- Needed: 150 a year of the piece that connects a robot's forearm tube to the housing of its wrist.
- Datum: the end face of the housing's neck.
- The neck is 108 mm outside, with a 92 H7 bore 20.5 mm deep. Eight radial holes for countersunk M6 x 16 screws pass through its wall, 14.65 mm from the face. Two 6 mm dowels, 16 mm long, are reamed in radially beside them, 14.5 mm from the face.
- The forearm is an aluminium tube, 90 mm outside with a 3 mm wall. It ends 10 mm from the face on the other side. Two opposite 6 mm pin holes lie 22 mm from its end.
- An air tube and three cables pass through.
- Loads: 204 N m of bending and 204 N m of twist, the peaks of the neighbouring drives.
- Cartons pass close by, so no screw head may stand out.

The radial screws come through the housing's neck, so this piece has to hold their threads. Its spigot is 91.98 mm across and 20 mm long, with a 13 mm wall. The M6 threads run right through that wall. They lie 14.5 mm from the shoulder, 0.15 mm less than the neck's countersinks, and so each screw pulls the shoulder against the neck.

The two reamed holes for the dowels secure the joint against twist. If they carried all 204 N m, each would take 2.2 kN, or 78 MPa in a 6 mm pin.

On the other side the tube is glued into a 40 mm socket. Bending puts 204 N m / (π x 45² x 40) = 0.8 MPa on the bond. The outside flares smoothly from 108 down to 94 mm, with no screw heads on it. The 66 mm bore leaves room for the lines.

It is turned from thick 6061 tube in two chuckings, and its threads and pin holes are drilled in a jig. The dowels' holes are reamed together with the housing's, once the screws are tight.

The part in build123d (millimetres):

```python
"""Wrist flange."""

import functools
import math
from typing import NamedTuple
from build123d import *

SNUG = 0.02
SLIP = 0.1
TUBE_GLUE = 0.4
EDGE = 0.5
FORE_TUBE = 90
FLARE = 50
SOCKET = 40
LINK_PIN = 6
LINK_PIN_Z = 32
RELIEF = 0.5  # behind a spigot that seats on its shoulder
DOWEL_GRIP = 0.02  # a radial dowel's hole is reamed this much under size
NOSE_BACK = 3
NOSE_LEAD = (2.5, 15)
BEARING_W = 7
TUBE_BEARING = (27, 4)  # bearing 6704, which steadies the wire tube in the rotor shaft
READER_UP = 15
BOARD_UP = 8
BOARD_T = 1.6
POLE_PITCH = 6.5


class Board(NamedTuple):
    """A joint's drive board: a disc with the wire tube's hole at the origin."""

    name: str
    d: int
    x: int  # the disc's centre
    plug: str  # the motor's plug, its place and its pitch
    plug_x: int
    pitch: float

    def edge(self, angle):
        """How far its edge lies from the joint's axis."""
        return self.x * math.cos(math.radians(angle)) + math.sqrt(self.d**2 / 4 - (self.x * math.sin(math.radians(angle))) ** 2)


SMALL_BOARD, LARGE_BOARD = Board("Drive board", 86, 0, "Motor plug", -36, POLE_PITCH), Board("Large drive board", 124, -13, "Large motor plug", -67, 10.16)


class Drive(NamedTuple):
    """One size of joint drive; z = 0 is the reducer's seat, the output lies at -z."""

    name: str
    size: int
    ratio: int
    gear: tuple  # the reducer's rated and peak torque, and the tilting moment that its bearing allows, N m
    rated: int  # at the joint, with this motor
    peak: int
    speed: int
    flange: tuple  # reducer flange: diameter, thickness
    ring: tuple  # its screws: circle, count, thread, length
    body: tuple  # reducer body: diameter, depth
    nose: tuple  # seal track, seal's outside, seal's width
    output: tuple  # output disc: diameter, distance from the seat
    output_ring: tuple  # circle, count, thread, length
    intake: tuple  # input boss, shaft, bore
    intake_ring: tuple
    motor: tuple  # outside, stack, stator bore, rotor bore, end winding, N m
    can: tuple  # motor housing: outside, height of its end wall over the input boss
    can_ring: tuple
    brake: tuple  # diameter, height, N m holding and slipping
    brake_ring: tuple
    spigot: tuple  # output flange: diameter, thickness; the neck round it
    radial: tuple  # count, thread, length; the length of two dowels of that diameter
    tube_seat: int  # how deep the wire tube stands in the output flange
    board: Board
    grams: tuple  # reducer housing, output, input; stator, rotor; brake
    skirt: tuple = (0, 0)  # diameter and thickness of a disc on the output flange, where the reducer is wider than the next link's neck
    axial: tuple = ()  # the ring of screws that clamps a link's socket on this face, in place of radial ones

    @property
    def rim(self):
        return self.flange[1] + self.ring[2] + 1.5

    @property
    def seam(self):
        return self.rim + self.skirt[1]

    @property
    def output_t(self):
        return self.spigot[1] + self.skirt[1]

    @property
    def spigot_l(self):
        return self.output[1] + self.output_t - self.seam

    @property
    def radial_at(self):
        return self.spigot_l - self.spigot[1] / 2

    @property
    def spigot_d(self):
        return self.spigot[0] - (SLIP if self.axial else SNUG)

    @property
    def z_seal(self):
        return NOSE_BACK + NOSE_LEAD[0] + 1 - self.output[1]

    @property
    def z_input(self):
        return self.body[1] + 7

    @property
    def z_stack(self):
        return self.z_input + 4

    @property
    def z_lead(self):
        return self.z_stack + self.motor[1] + 3.5

    @property
    def z_heads(self):
        return self.z_input + self.intake_ring[3] - self.intake_ring[2] - 2

    @property
    def z_steady(self):
        return self.z_heads - 8 - TUBE_BEARING[1] if self.intake[2] > 30 else self.z_input

    @property
    def z_wall(self):
        return self.z_input + self.can[1]

    @property
    def z_bearing(self):
        return self.z_wall + 2

    @property
    def z_brake(self):
        return self.z_bearing + BEARING_W + 1

    @property
    def z_encoder(self):
        return self.z_brake + self.brake[1]

    @property
    def z_board(self):
        return self.z_encoder + READER_UP + BOARD_T + BOARD_UP


LARGE = Drive("Large", 50, 160, (688, 1534, 1100), 688, 1534, 120, (190, 16), (178, 12, 6, 30), (164, 44), (148, 156, 7), (134, 34), (100, 12, 8, 20), (70, 62, 52), (61, 6, 5, 50),
              (130, 36, 98, 82, 6.5, 7.6), (138, 49), (151, 6, 5, 12), (100, 22, 7, 6), (90, 3, 4, 30), (168, 16, 188), (16, 8, 25, 20), 14, LARGE_BOARD, (7700, 2300, 860, 1380, 600, 900))
SMALL = Drive("Small", 25, 100, (87, 204, 156), 87, 204, 180, (108, 9), (99, 8, 4, 16), (90, 28), (80, 86, 5), (72, 23), (58, 8, 5, 16), (40, 34, 26), (34, 6, 3, 30),
              (70, 18, 51, 40, 5, 1.25), (76, 31), (83, 6, 3, 10), (72, 16, 2, 1.7), (64, 3, 3, 25), (92, 12, 108), (8, 6, 16, 16), 10, SMALL_BOARD, (1430, 420, 200, 260, 110, 340))
X = Vector(1, 0, 0)
Z = Vector(0, 0, 1)
PITCH = {3: 0.5, 4: 0.7, 5: 0.8, 6: 1, 8: 1.25, 10: 1.5, 12: 1.75, 20: 2.5}
SUNK = 0.5  # a radial screw's head lies this far under the skin


class Bore(NamedTuple):
    """A hole from its mouth inward."""

    at: Vector
    along: Vector
    d: float
    depth: float
    blind: bool = False
    thread: float = 0
    thread_depth: float = 0
    pitch: float = 0
    sink: float = 0
    spot: tuple = ()
    ream: bool = False


def plain(points, along, d, depth, **more):
    return [Bore(Vector(p), along, d, depth, **more) for p in points]


def tapped(points, along, m, depth, blind=False, pitch=0):
    """Tapped holes; a blind one is drilled three pitches deeper than its thread."""
    pitch = pitch or PITCH[m]
    return plain(points, along, round((m - pitch) * 20) / 20, depth + 3 * pitch * blind, blind=blind, thread=m, thread_depth=depth, pitch=pitch)


def polar(r, angle, z=0):
    return Vector(r * math.cos(math.radians(angle)), r * math.sin(math.radians(angle)), z)


def circle_of(pcd, count, z, start=0.5):
    return [polar(pcd / 2, (k + start) * 360 / count, z) for k in range(count)]


def outline(points):
    """A closed outline; a point with a third number is reached by an arc of that radius, anticlockwise if it is positive."""
    with BuildSketch() as sketch:
        with BuildLine():
            for a, b in zip(points, points[1:] + points[:1]):
                RadiusArc(a[:2], b[:2], -b[2]) if len(b) > 2 else Line(a[:2], b)
        make_face()
    return sketch.sketch


def turned(profile):
    """A piece of revolution about z, from its half section (radius, z)."""
    with BuildPart() as part:
        revolve(Plane.XZ * outline(profile), Axis.Z)
    return part.part


@functools.cache
def hole_form(d, depth, thread, thread_depth, sink, spot):
    mouth = [(thread / 2, -1), (thread / 2, thread_depth)] if thread else [(d / 2, -1)]
    if thread and thread_depth < depth:
        mouth.append((d / 2, thread_depth))
    if sink:
        mouth = [(sink / 2 + 1, -1), (d / 2, (sink - d) / 2)]
    if spot:
        mouth = [(spot[0] / 2, -1), (spot[0] / 2, spot[1]), (d / 2, spot[1])]
    return turned([(0, -1), *mouth, *([(d / 2, depth)] if depth > thread_depth else []), (0, depth)])


def drill(bores):
    """Cuts holes in the piece that is being built."""
    forms = [hole_form(b.d, b.depth, b.thread, b.thread_depth, b.sink, b.spot) for b in bores]
    add([Plane(b.at, z_dir=b.along).location * form for b, form in zip(bores, forms)], mode=Mode.SUBTRACT)


def radial_points(d, r, z):
    return circle_of(2 * r, d.radial[0], z, start=0)


def radial_pins(d, r, z, turn=0):
    return [polar(r, turn + 180 / d.radial[0] + side, z) for side in (0, 180)]


def inward(p):
    return Vector(-p.X, -p.Y).normalized()


def neck_wall(d):
    return (d.spigot[2] - d.spigot[0]) / 2


def spigot_bores(d, z, wall=0):
    """Radial holes in a spigot, about z: tapped blind or through its wall, and reamed for the dowels. The large joints stand a quarter turn round in their necks."""
    (_, m, length, pin), r, outside = d.radial, d.spigot[0] / 2, neck_wall(d) - SUNK
    depth = wall + 1 if wall else length - outside + 2 * PITCH[m]
    return [*[b for p in radial_points(d, r, z) for b in tapped([p], inward(p), m, depth, blind=not wall)],
            *[Bore(p, inward(p), m - DOWEL_GRIP, pin - outside + 0.8, blind=True, ream=True) for p in radial_pins(d, r, z, 90 * (d is LARGE))]]


def flare(d, tube):
    """The flared socket of a link tube, from its shoulder at z = 0."""
    lip, bore = tube / 2 + 2, (tube + TUBE_GLUE) / 2
    return [(d.spigot[2] / 2, 6), (lip, FLARE, -150), (bore + EDGE, FLARE), (bore, FLARE - EDGE), (bore, FLARE - SOCKET)]


def pin_bores(tube, *heights):
    """Radial holes for the spring pins, through a socket or its tube."""
    return [Bore(X * (side * (tube / 2 + 6)) + Z * z, X * -side, LINK_PIN, 12) for z in heights for side in (-1, 1)]


def spigot_flange_profile(d, tube):
    r, bore, z = d.spigot_d / 2, d.spigot[0] / 2 - 13, RELIEF - d.spigot_l
    return [(bore + 1, z), (r - 1, z), (r, z + 1), (r, 0), (d.spigot[2] / 2, 0), *flare(d, tube), (bore, FLARE - SOCKET), (bore, z + 1)]


def wrist_flange_bores():
    return spigot_bores(SMALL, -SMALL.radial_at, wall=13) + pin_bores(FORE_TUBE, LINK_PIN_Z)


profile = spigot_flange_profile(SMALL, FORE_TUBE)
bores = wrist_flange_bores()

with BuildPart() as part:
    revolve(Plane.XZ * outline(profile), Axis.Z)
    drill(bores)

result = part.part
```
